In a robot's torso, two computers and a circuit board sit on one upright tray that comes out to the back for service, between two flanges 183 mm apart. The tray rests on the back of two level tubes, 25 mm square and 340 mm apart, with M5 threads 70 mm to each side of the middle.

From the point midway between the tubes, one computer is centred 110 mm up on the rear face and the other 40 mm down on the front face. Each is 160 × 100 mm, weighs about 0.5 kg and has M4 holes at ±74 and ±35 mm. The board, 120 × 96 mm, is also centred 40 mm down, on the rear face, with M3 holes at ±55 and ±43 mm. Leads must cross from face to face above and below the lower computer. The air is dry and the yearly need is 600.

The load is only about 1 kg, so the tray is a flat sheet of 2 mm 5052 aluminium, laser cut and left bare.

It is 174 mm wide, which leaves 4.5 mm on each side as it passes the flanges, and about 10 mm of metal beside the computers' holes. At 364 mm high it reaches across both tubes.

Two millimetres are too thin for M4 threads. The computers' eight holes are therefore 5.4 mm, for pressed-in nuts, so nobody has to hold a nut behind a computer. Four 4.2 mm holes take standoffs that lift the board off the metal. These holes are drilled in a jig, since pressed-in parts need a true hole.

Two slots of 116 × 26 mm let the leads through: one in the gap between the computers, the other under the lower one. A larger opening behind the upper computer saves mass.

The model, in CadQuery:

```python
"""Computer tray, drawn lying flat about the point midway between the tubes: x across, y up, z to the back; z = 0 rests on the tubes."""

import cadquery as cq


def four(x, y, about=(0, 0)):
    """The corners of a rectangle of half sizes x and y."""
    return [(about[0] + i * x, about[1] + j * y) for j in (-1, 1) for i in (-1, 1)]


SHEET_T = 2
BOARD_MARGIN = 5
CLINCH = {3: (4.2, 6.3, 1.5), 4: (5.4, 7.9, 2), 5: (6.4, 8.7, 2), 6: (8.7, 11, 4)}  # self-clinching nuts: hole, body, its height
BODY_BOARD = (120, 96)
CROSSBARS = (625, 965)
TRAY_BOLTS = (-70, 70)
TRAY, TRAY_MID = (174, 364), sum(CROSSBARS) / 2  # it comes out backward between the rails' flanges, with both computers
COMPUTER_HOLES = four(74, 35)
HOST_UP = 110
NAVIGATOR_UP = -40
BODY_UP = -40


def moved(spots, x=0, y=0):
    return [(spot[0] + x, spot[1] + y) for spot in spots]


def board_holes(size, at=(0, 0)):
    return four(size[0] / 2 - BOARD_MARGIN, size[1] / 2 - BOARD_MARGIN, at)


STANDOFF_D = 4.2

TRAY_STANDOFFS = board_holes(BODY_BOARD, (0, BODY_UP))
TRAY_HOLES = [(x, z - TRAY_MID) for z in CROSSBARS for x in TRAY_BOLTS]

# lightening
window = (
    cq.Workplane("XY")
    .center(0, HOST_UP)
    .rect(116, 76)
    .extrude(SHEET_T)
    .edges("|Z")
    .fillet(12)
)

# cable ways
cable_ways = (
    cq.Workplane("XY")
    .pushPoints([(0, 35), (0, -115)])
    .slot2D(116, 26)
    .extrude(SHEET_T)
)

tray = (
    cq.Workplane("XY")
    .rect(*TRAY)
    .extrude(SHEET_T)
    .edges("|Z")
    .fillet(6)
    .cut(cable_ways)
    .cut(window)
    .faces(">Z")
    .workplane(origin=(0, 0, 0))
    .pushPoints(TRAY_HOLES)
    .hole(5.5)
    .faces(">Z")
    .workplane(origin=(0, 0, 0))
    .pushPoints(moved(COMPUTER_HOLES, y=HOST_UP) + moved(COMPUTER_HOLES, y=NAVIGATOR_UP))
    .hole(CLINCH[4][0])
    .faces(">Z")
    .workplane(origin=(0, 0, 0))
    .pushPoints(TRAY_STANDOFFS)
    .hole(STANDOFF_D)
)

result = tray
```
